- What it does: takes the drive from the second gear of a micro servo to the third, at about 590 rpm.
- Sits on a brass pinion. Datum: the pinion's shoulder, Z 0. Below it a stub 1.55 mm long offers eight lands, 2.54 mm across; above it the teeth are 3.24 mm across.
- Driven by a 9-tooth pinion, module 0.3, 20 degrees, profile shift +0.5, at 6.25 mm centres, with teeth from Z -2.5 to 0.05. Reduction 3.67:1.
- Neighbours that turn: a gear above from Z 0.3, another below up to Z -2.5, and one on the same axis up to Z -1.6. The housing is 10.55 mm across here.
- Passes 0.049 N m to its pinion at stall.
- The servo is over its mass target, so grams count.
- 100,000 a year; greased, dry surroundings.

Nine teeth times 3.67 gives 33. A profile shift of -0.7 fits them to the 6.25 mm centres and brings the tips to 10.08 mm, clear of the housing.

At stall the teeth carry 49 / 4.95 = 10 N. Hard aluminium takes that on a 1.4 mm face, and the wheel weighs about 0.25 g, where brass would weigh 0.76 g. The wheel never runs on a shaft itself, so aluminium's poor sliding matters only at the teeth, which rub on the brass teeth of the driving pinion. Grease has to keep that wear down, which a life test must confirm.

The bore is reamed to 2.5 mm, which makes the stub 0.04 mm tight. The wheel is pressed up to the shoulder, and a cone at that end of the bore leads the pinion in. The grip has to hold 49 / 1.25 = 39 N at the bore, which a slip test must confirm.

A plain flat disc is quickly turned from bar and then hobbed.

The model, in FreeCAD:

```python
"""Wheel C. It stands on its lower face at z = 0, so the pinion's shoulder, the brief's Z 0, is at z = 1.4."""

import math
import FreeCAD as App
import Part
from FreeCAD import Vector

BORE_CHAMFER = 0.15
MODULE = 0.3
WHEEL_C = (33, -0.7)
PRESSURE_ANGLE, BACKLASH, PINION_TOPPING, ROOT_ROUND = 20, 0.015, 0.1, 0.5
FACE_C = 1.4
WHEEL_BORE = 2.5


def tip_diameter(gear):
    """Pinions' tips are a little under size, which leaves a land on their teeth."""
    teeth, shift = gear
    return MODULE * (teeth + 2 + 2 * shift - 2 * PINION_TOPPING * (shift > 0))


def toothed_outline(gear):
    """Involute teeth with fully rounded roots, the first one on +X."""
    teeth, shift = gear
    alpha = math.radians(PRESSURE_ANGLE)
    pitch_r = MODULE * teeth / 2
    base_r, root_r, tip_r = pitch_r * math.cos(alpha), pitch_r + MODULE * (shift - 1.25), tip_diameter(gear) / 2
    thickness = MODULE * (math.pi / 2 + 2 * shift * math.tan(alpha)) - BACKLASH
    foot_r = max(base_r, root_r + ROOT_ROUND * MODULE)
    flank = [foot_r + (tip_r - foot_r) * f for f in (0, 0.1, 0.35, 0.65, 1)]

    def point(tooth, side, r):
        roll = math.acos(min(base_r / r, 1))
        half = thickness / (2 * pitch_r) + (math.tan(alpha) - alpha) - (math.tan(roll) - roll)
        angle = 2 * math.pi * tooth / teeth + side * half
        return Vector(r * math.cos(angle), r * math.sin(angle), 0)

    def spline(points):
        curve = Part.BSplineCurve()
        curve.interpolate(points)
        return curve.toShape()

    edges = []
    for k in range(teeth):
        edges.append(spline([point(k, -1, r) for r in flank]))
        edges.append(Part.Arc(*[point(k, side, tip_r) for side in (-1, 0, 1)]).toShape())
        edges.append(spline([point(k, 1, r) for r in reversed(flank)]))
        edges.append(Part.Arc(point(k, 1, foot_r), point(k + 0.5, 0, root_r), point(k + 1, -1, foot_r)).toShape())
    return Part.Face(Part.Wire(edges))


def lead_in(d, z, way, size=BORE_CHAMFER):
    """The cone that eases the mouth of a hole at height z; the hole runs up from there (1) or down (-1)."""
    return Part.makeCone(d / 2 + size, d / 2, size, Vector(0, 0, z), Vector(0, 0, way))


gear = WHEEL_C
face = FACE_C

disc = toothed_outline(gear).extrude(Vector(0, 0, face))
disc = disc.cut(Part.makeCylinder(WHEEL_BORE / 2, face))
disc = disc.cut(lead_in(WHEEL_BORE, face, -1))

result = disc
Part.show(result)
```
